- Base of a low warehouse robot; two upright webs at x ±196 to ±202 are welded onto it.
- Datum: midway between the drive wheels, x right, y rearward. Underside 28 mm above ground; screw heads must not hang below it.
- Bumper backs follow a 918 mm circle with flats at x ±314.
- Drive wheels: Ø160 × 50 at x ±270, y 0, drawn off sideways. The 80 mm square part of their motors reaches in to x ±77, 40 mm above ground, and dips up to 8 mm.
- Castors sweep Ø100 at (±142, −310) and (±255, 310); the rear pair also rocks.
- A camera at the centre looks down at the floor.
- Lift bearings stand at (±131.25, ±127), each on two M8 screws 52 mm apart in y. With a centred load, each shaft brings 3.2 kN.
- The body is supported at y −310 and y 128.
- 300 a year.

The plate ties everything together, but the wheels and motors take most of its middle. After the two wheel notches and the 51 × 80 mm camera window, 97 mm of width is left. The front shaft's load would bend that strip to about 340 MPa, so the welded webs carry it. Across the notches they have no plate under them, but both are 6.35 mm thick and still 43 mm high over the motors, which gives about 63 MPa. Before and behind the notches the plate serves as their lower flange, and it can stay 6.35 mm thick.

It is laser cut from S355, which suits an outline with this many openings. The wheel notches are open to the side, so a wheel can be drawn off. The front castor wells are plain Ø106 holes. The rear wells are longer for the rocking, and run out through the edge, where less than 5 mm of rim would have remained.

M8 holes are countersunk from below, so heads do not hang into the ground clearance. Holes are finished after welding, because welding would shift them. Cut edges are chamfered 0.4 mm.

CAD program (FreeCAD, mm):

```python
"""Floor plate. It lies underside up, as it is drilled."""

import math

import FreeCAD as App
import Part
from FreeCAD import Vector

HALF_WIDTH, BODY_R, CORNER_R = 330, 475, 90  # the plan is a circle with two flats
EDGE_BREAK = 0.4  # on the cut edges
PILLAR_PAIRS = [(268, -200), (268, 200)]
FOOT_SLOT_X = 108
FRONT_SCANNER_Y = -395
REAR_SCANNER_Y = 429
BUMPER_DEPTH = 16
GATE_W = 15
GATE_SCREW = 94
SIDES = (-1, 1)


def tan(degrees):
    return math.tan(math.radians(degrees))


def polar(radius, degrees):
    return radius * math.cos(math.radians(degrees)), radius * math.sin(math.radians(degrees))


def four(x, y):
    return [(a * x, b * y) for b in SIDES for a in SIDES]


CLEAR = {3: 3.4, 4: 4.5, 5: 5.5, 6: 6.6, 8: 9}  # ISO 273 clearance holes
SINK = {4: 9, 6: 13.5, 8: 17.8}  # countersinks for ISO 10642 heads
DOWEL_D = 6
DOWEL_PRESS = 0.03
CHASSIS_T, FLOOR_CORNER_R = 6.35, 1.5
WHEEL_WELL = [(74, -46, 12), (204, -46, 20), (240, -80, 30), (HALF_WIDTH, -80, 0), (HALF_WIDTH, 80, 0), (240, 80, 30), (204, 46, 20), (74, 46, 12)]
CASTER_WELL = 106
FRONT_CASTER_X, REAR_CASTER_X, CASTER_Y = 142, 255, 310
CASTERS = [(-FRONT_CASTER_X, -CASTER_Y, -35), (FRONT_CASTER_X, -CASTER_Y, 172), (-REAR_CASTER_X, CASTER_Y, 0), (REAR_CASTER_X, CASTER_Y, 0)]  # x, y, swivel
ARM_X = 228
ARM_T = 12.7
SPRING_X = ARM_X + ARM_T / 2
SPRING_Y = -122
MODULE = 2.5
SHAFT_Y = 127
BEARING_X = 118
BLOCK_T = 26.5
BLOCK_SCREW = 26
BLOCK_DOWEL = 9
CHAIN_X = 42
SHOE_SCREW = 22
LIFT_GEAR_TEETH = 49
LIFT_PINION_TEETH = 21
REDUCER_X = 69
LIFT_MOTOR_Y = SHAFT_Y + MODULE * (LIFT_GEAR_TEETH + LIFT_PINION_TEETH) / 2
MOUNT_T = 14
GEAR_WALL = BEARING_X - REDUCER_X
GEAR_AXIS = SHAFT_Y - LIFT_MOTOR_Y
MOUNT_ROWS = (MOUNT_T / 2, GEAR_WALL + BLOCK_T / 2)
MOUNT_SCREWS = [(y, row) for row in MOUNT_ROWS for y in (-10, 17)]
MOUNT_DOWELS = [(GEAR_AXIS, MOUNT_ROWS[1]), (17, 34)]
TIE_X = 104
SHAFT_GUARD, SHORT_SHAFT_GUARD = (-116, 30, [(-101, 30), (-43, 30)]), (69, 116, [(TIE_X, -30), (TIE_X, 30)])
POST_X = 172
POST_Y = 205
EAR = 6
FUSE_BLOCK, CONTACTOR, CONVERTER, PRECHARGE, CHOPPER, RELEASE_UNIT = (44, 40, 60), (44, 38, 36), (46, 86, 24), (40, 26, 16), (44, 40, 60), (44, 40, 80)
CONTACTOR_XY, CONVERTER_XY, PRECHARGE_XY, CHOPPER_XY, RELEASE_UNIT_XY = [(-72, -161), (2, -161)], (-22, -310), (2, -112), (276, -117), (-274, 233)
FUSE_XY = (-CHOPPER_XY[0], CHOPPER_XY[1])
DROP_SENSOR, DROP_SENSORS = (20, 16, 14), [(s * x, y, turn) for x, y, turn in ((FOOT_SLOT_X, -420, 0), (183, 388, 90)) for s in SIDES]
CAMERA_W = 44
MAST_SCREWS = [(-46, -13), (-46, 13)]
FLOOR_WINDOW = (51, 80)
HOOD_SCREW = 48
HOOD_X = (FLOOR_WINDOW[0] - CAMERA_W) / 2
STOOL_SCREW = 54
TROUGH_AT = (-65, 25)
TROUGH_POSTS = [(13, -85), (13, 70)]
SIDE_TROUGH_X = 245
SIDE_TROUGH_Y = 9
SIDE_TROUGH_POSTS = [(6, -154), (6, 154)]
LOOP_AT = (75, -184)
CABLE_CLAMP_SCREW = 24


def line(a, b):
    return Part.LineSegment(a, b).toShape()


def arc(a, b, c):
    return Part.Arc(a, b, c).toShape()


def outline(corners):
    """A polygon with rounded corners."""
    points = [Vector(x, y, 0) for x, y, _ in corners]
    turns = []
    for k, (_, _, radius) in enumerate(corners):
        come = (points[k] - points[k - 1]).normalize()
        go = (points[(k + 1) % len(points)] - points[k]).normalize()
        half = math.atan2(come.cross(go).z, come.dot(go)) / 2
        inward = Vector(-come.y - go.y, come.x + go.x, 0).normalize()
        corner = points[k]
        r = math.copysign(radius, half) if radius else 0
        turns.append((corner - come * (r * math.tan(half)),
                      corner + inward * (r * (1 / math.cos(half) - 1)),
                      corner + go * (r * math.tan(half))))
    edges = []
    for k, turn in enumerate(turns):
        edges.append(line(turns[k - 1][2], turn[0]))
        if corners[k][2]:
            edges.append(arc(*turn))
    return Part.Face(Part.Wire(edges))


def flatted_corner(half_width, end_r, corner_r):
    """Centre of the corner round between a flat side and an arched end, and the angle at which it meets the end."""
    x = half_width - corner_r
    angle = math.degrees(math.acos(x / (end_r - corner_r)))
    return Vector(x, x * tan(angle), 0), angle


def flatted_circle(half_width, end_r, corner_r):
    """Two flat sides and two arched ends."""
    centre, angle = flatted_corner(half_width, end_r, corner_r)
    a, b, c = (centre + Vector(*polar(corner_r, angle * share), 0) for share in (0, 0.5, 1))
    edges = []
    for s in (1, -1):
        edges.append(line(Vector(s * a.x, -s * a.y, 0), a * s))
        edges.append(arc(a * s, b * s, c * s))
        edges.append(arc(c * s, Vector(0, s * end_r, 0), Vector(-s * c.x, s * c.y, 0)))
        edges.append(arc(*(Vector(-s * p.x, s * p.y, 0) for p in (c, b, a))))
    return Part.Face(Part.Wire(edges))


def body_plan(inset):
    return flatted_circle(HALF_WIDTH - inset, BODY_R - inset, CORNER_R - inset)


def creases(shape, least=20):
    """The edges at which two faces of a body meet at more than least degrees."""
    found = []
    for edge in shape.Edges:
        middle = edge.valueAt((edge.FirstParameter + edge.LastParameter) / 2)
        normals = [face.normalAt(*face.Surface.parameter(middle)) for face in shape.Faces
                   if any(edge.isSame(other) for other in face.Edges)]
        if len(normals) > 1 and math.degrees(normals[0].getAngle(normals[1])) > least:
            found.append(edge)
    return found


PILLARS = [(s * x, y) for x, y in PILLAR_PAIRS for s in SIDES]


def ears(case, places):
    """Where the screws of cased units bear."""
    points = []
    for x, y, turn in places:
        for s in SIDES:
            dx, dy = polar(s * (case[0] / 2 + EAR), turn)
            points.append((x + dx, y + dy))
    return points


RELEASE_UNIT_AT, PRECHARGE_AT, *CONTACTORS = ((x, y, 0) for x, y in (RELEASE_UNIT_XY, PRECHARGE_XY, *CONTACTOR_XY))
CONVERTER_AT, FUSE_AT, CHOPPER_AT = ((x, y, 90) for x, y in (CONVERTER_XY, FUSE_XY, CHOPPER_XY))
FLOOR_EARS = [*ears(FUSE_BLOCK, [FUSE_AT]), *ears(CONVERTER, [CONVERTER_AT]), *ears(CONTACTOR, CONTACTORS), *ears(DROP_SENSOR, DROP_SENSORS),
              *ears(PRECHARGE, [PRECHARGE_AT]), *ears(CHOPPER, [CHOPPER_AT]), *ears(RELEASE_UNIT, [RELEASE_UNIT_AT])]
BLOCKS = four(BEARING_X + BLOCK_T / 2, SHAFT_Y)  # the last is the lift motor mount's outer wall
BLOCK_BOLTS = [(x, y + s * BLOCK_SCREW) for x, y in BLOCKS for s in SIDES]
MOUNT_BOLTS = [(REDUCER_X + row, LIFT_MOTOR_Y + y) for y, row in MOUNT_SCREWS]
SHOE_BOLTS = [(CHAIN_X, s * SHOE_SCREW) for s in SIDES]
POSTS = four(POST_X, POST_Y)
BUFFERS = [(s * SPRING_X, SPRING_Y) for s in SIDES]
GATE_X = HALF_WIDTH - BUMPER_DEPTH - GATE_W / 2
GATE_BOLTS = four(GATE_X, GATE_SCREW)
FLOOR_BOLTS = BLOCK_BOLTS + MOUNT_BOLTS + POSTS + PILLARS
DOWELS = [(x, y + s * BLOCK_DOWEL) for x, y in BLOCKS[:3] for s in SIDES] + [(REDUCER_X + row, LIFT_MOTOR_Y + y) for y, row in MOUNT_DOWELS]
STOOL_BOLTS = [(s * STOOL_SCREW, y) for y in (FRONT_SCANNER_Y, REAR_SCANNER_Y) for s in SIDES]
TROUGH_BOLTS = [(TROUGH_AT[0] + x, TROUGH_AT[1] + y) for x, y in TROUGH_POSTS]
SIDE_TROUGH_BOLTS = [(s * (SIDE_TROUGH_X + x), SIDE_TROUGH_Y + y) for s in SIDES for x, y in SIDE_TROUGH_POSTS]
SHAFT_GUARD_BOLTS = [(x, y - SHAFT_Y) for x, y in SHAFT_GUARD[2] + SHORT_SHAFT_GUARD[2]]
HOOD_BOLTS = [(HOOD_X, s * HOOD_SCREW) for s in SIDES]
LOOP_BOLTS = [(LOOP_AT[0] + s * CABLE_CLAMP_SCREW, LOOP_AT[1]) for s in SIDES]

UP, DOWN = Vector(0, 0, 1), Vector(0, 0, -1)


def turned_over(points):
    return [Vector(x, -y, CHASSIS_T) for x, y, *_ in points]


def countersunk(points, radius, sink_radius):
    """Cutters for through holes with 90 degree countersinks."""
    depth = sink_radius - radius
    cutters = []
    for point in turned_over(points):
        sink = Part.makeCone(sink_radius, radius, depth, point, DOWN)
        hole = Part.makeCylinder(radius, CHASSIS_T - depth, point + DOWN * depth, DOWN)
        cutters.append(hole.fuse(sink))
    return cutters


well = outline(WHEEL_WELL)
openings = [well, well.rotated(Vector(0, 0, 0), UP, 180)]  # open to the side, so that the wheel can be drawn off
w, h = FLOOR_WINDOW[0] / 2, FLOOR_WINDOW[1] / 2
openings.append(outline([(HOOD_X - w, -h, 3), (HOOD_X + w, -h, 3), (HOOD_X + w, h, 3), (HOOD_X - w, h, 3)]))  # the lower camera sees 80 x 125 of the ground through here
for s in SIDES:  # the rear casters also rock, so their wells are longer; each runs out through the edge
    centre = Vector(s * REAR_CASTER_X, -CASTER_Y, 0)
    r, rock = CASTER_WELL / 2, 8 / 2
    slot = Part.Face(Part.Wire([
        arc(Vector(r, rock, 0), Vector(0, rock + r, 0), Vector(-r, rock, 0)),
        line(Vector(-r, rock, 0), Vector(-r, -rock, 0)),
        arc(Vector(-r, -rock, 0), Vector(0, -rock - r, 0), Vector(r, -rock, 0)),
        line(Vector(r, -rock, 0), Vector(r, rock, 0)),
    ]))
    slot.translate(centre)
    mouth = outline([(-35, -CASTER_WELL, 0), (35, -CASTER_WELL, 0), (35, 0, 0), (-35, 0, 0)])
    mouth.rotate(Vector(0, 0, 0), UP, s * 55)
    mouth.translate(centre)
    openings += [slot, mouth]

plan = body_plan(BUMPER_DEPTH)
for opening in openings:
    plan = plan.cut(opening)
part = plan.Faces[0].extrude(UP * CHASSIS_T)
part = part.makeFillet(FLOOR_CORNER_R, [e for e in creases(part) if e.BoundBox.ZLength > CHASSIS_T / 2])
part = part.cut([Part.makeCylinder(CASTER_WELL / 2, CHASSIS_T, point, DOWN) for point in turned_over(CASTERS[:2])])
part = part.makeChamfer(EDGE_BREAK, [e for e in part.Edges if e.BoundBox.ZLength < CHASSIS_T / 2])

cutters = []
for points, diameter in ((DROP_SENSORS, 11), (DOWELS, DOWEL_D - DOWEL_PRESS), (BUFFERS + GATE_BOLTS, 6),
                         (STOOL_BOLTS + MAST_SCREWS + TROUGH_BOLTS + SIDE_TROUGH_BOLTS, 5),
                         (FLOOR_EARS + HOOD_BOLTS + LOOP_BOLTS + SHAFT_GUARD_BOLTS, 4)):
    cutters += countersunk(points, diameter / 2, diameter / 2 + EDGE_BREAK)
cutters += countersunk(FLOOR_BOLTS + SHOE_BOLTS, CLEAR[8] / 2, SINK[8] / 2)

result = part.cut(cutters)
Part.show(result)
```
